A cross bar on the rover turns on an upright post with two ball bearings. I need the piece that holds the stack of bearings down on the post. One a year.

Datum: top face of the upper bearing. Its inner ring has a 20 mm bore and is 27 mm across; the outer ring, just outside that, turns with the bar and must not be touched. The post's end lies 0.5 mm below the datum and has a central M10 thread. An M10 cap screw with a 16 mm head goes in from above.

The inner rings must be clamped whenever someone lifts the bar by hand, say with 300 N. The bar swings only a few degrees, outdoors, in dust and damp.

The screw head is 16 mm across and the bearing's bore is 20 mm, so the head alone would land on the post's end and miss the inner ring. A flat washer bridges the two. I turn it from 304 stainless bar, as it sits in the open.

Outside it is 24 mm, which overlaps the inner ring by 2 mm and stays 1.5 mm inside its edge, clear of the outer ring. The hole is 11 mm for the M10 screw, and the thickness is 3 mm. The edges are chamfered 0.5 mm.

The washer is bent between head and ring, with a lever of about 3.9 mm. At 1.5 kN the hoop stress at the hole is 1,500 x 3.9 / 6.28 x 6 / (9 x 5.5 x 0.78) = 145 MPa. That is five times the lifting load, but far below a full M10 preload, which would dish the washer. The screw is therefore tightened lightly and held by thread lock.

The part in CadQuery (millimetres):

```python
"""Post washer."""

import cadquery as cq

CLEARANCE = {3: 3.4, 4: 4.5, 5: 5.5, 6: 6.6, 8: 9, 10: 11, 12: 13, 16: 17}
EDGE = 0.5  # lead-in on turned edges
BAR_POST_SHOULDER = 25
POST_WASHER_T = 3

bore_d = CLEARANCE[10]
d = BAR_POST_SHOULDER - 1

result = (
    cq.Workplane("XY")
    .circle(d / 2)
    .circle(bore_d / 2)
    .extrude(POST_WASHER_T)
    .faces("|Z")
    .edges()
    .chamfer(EDGE)
)
```
